- Closes the rear end of a spectacle ear piece and rests on the skin behind the ear, so it must be smooth.
- Datum: the flat, square-cut end of the ear piece's sleeve.
- Sleeve: honey-coloured cellulose acetate tube, 2.5 mm outside, 1.05 mm bore.
- A steel core wire, 1.0 mm thick, sticks out 4.0 mm past the datum on the sleeve's axis.
- The tip must end 8 mm past the datum, to give the ordered side length.
- Sweat, skin oil, -10 to 40 °C; light pulls as the spectacles come off.
- 40,000 a year, with no money for a dedicated mould.

With no mould to pay for, I turn the tip from acetate rod. Using the sleeve's own plastic also lets the two be solvent-welded, with no separate adhesive line on the skin.

The front face is 2.5 mm across, flush with the sleeve. From there the tip swells to 2.9 mm and ends in a full round of 1.45 mm radius, so no edge touches the ear.

A drilled socket, 1.05 mm across and 4.3 mm deep, takes the core wire with 0.3 mm to spare, so the faces meet before the wire bottoms. The wire lines the tip up and carries sideways knocks. Only the ring of plastic round it, about 4 mm², holds against a straight pull, and that joint needs a pull test. Beyond the drill's point more than 3 mm of solid acetate covers the wire's end.

CAD program (FreeCAD, mm):

```python
"""Ear tip. The origin is the rounded rear end; the front face, which meets the datum, lies at z = -8."""

import FreeCAD as App
import Part
from FreeCAD import Vector
from math import radians, tan

SOCKET_PLAY, WIRE_ROOM = 0.05, 0.3  # round the wire and under its end, so that the tip's face meets the sleeve first
EAR_D = 2.5
TIP_D, TIP_L = 2.9, 8  # a turned tip is solvent-welded on a tube, where the usual sleeve is moulded blind
CORE_D, CORE_SHORT = 1.0, 4
TIP_SOCKET = TIP_L - CORE_SHORT + WIRE_ROOM


def drill_point(d):
    return d / 2 / tan(radians(59))


def socket(d, mouth, depth):
    """A drilled socket on the z axis for a wire of diameter d."""
    r = (d + SOCKET_PLAY) / 2
    bore = Part.makeCylinder(r, depth, Vector(0, 0, mouth))
    point = Part.makeCone(r, 0, drill_point(2 * r), Vector(0, 0, mouth + depth))
    return bore.fuse(point)


r = TIP_D / 2
shank = Part.makeCone(EAR_D / 2, r, TIP_L - r, Vector(0, 0, -TIP_L))
dome = Part.makeSphere(r, Vector(0, 0, -r), Vector(0, 0, 1), 0, 90, 360)
tip = shank.fuse(dome).cut(socket(CORE_D, -TIP_L, TIP_SOCKET))

result = tip
Part.show(result)
```
